Four of these hold an electrical cabinet off the side of a steel girder, so 240 a year. The girder's web is 15 mm plate. Its bottom plate sticks out 20 mm past the web's outer face, right behind the cabinet, and the cabinet's back must clear it. Don't go beyond 40 mm from the web, or the handset on the cabinet's front will stand outside the deck.

The cabinet comes on with M10 × 30 bolts, which pass through 8 mm of panel and sheet first. It weighs about 50 kg with its centre some 120 mm out from the web, and the upper and lower bolts are 170 mm apart. Allow three times that for jolts. The girder is painted after welding.

The stand-off has to lie between 20 and 40 mm. I take 30, which leaves a 10 mm gap behind the cabinet at the bottom plate's edge and the same in hand at the front.

Load hardly matters: 490 N × 120 / 170 is about 350 N on the upper pair, or some 0.5 kN each with jolts. So the boss is a plain 30 mm round, turned from S235 bar, with its corners chamfered 1 mm. S235 welds to the girder without fuss, and 30 mm gives a full ring of weld round an M10 thread with 10 mm of wall.

The thread goes right through. The bolt reaches 22 mm into it, more than twice its diameter, and a through hole is simple to tap. Once the boss is welded on, the web closes the hole's inner end and paint can't be driven out that way, so plug the thread before the girder is painted. The bolt's tip stays 8 mm short of the web.

The part in CadQuery (millimetres):

```python
"""Cabinet boss."""

import cadquery as cq

BOSS_D = 30
BOSS_L = 30
EDGE = 1  # lead-in chamfer

boss = (
    cq.Workplane("XY")
    .circle(BOSS_D / 2)
    .extrude(BOSS_L)
    .faces("|Z")
    .edges()
    .chamfer(EDGE)
    .faces(">Z")
    .workplane()
    .hole(10)
)

result = boss
```
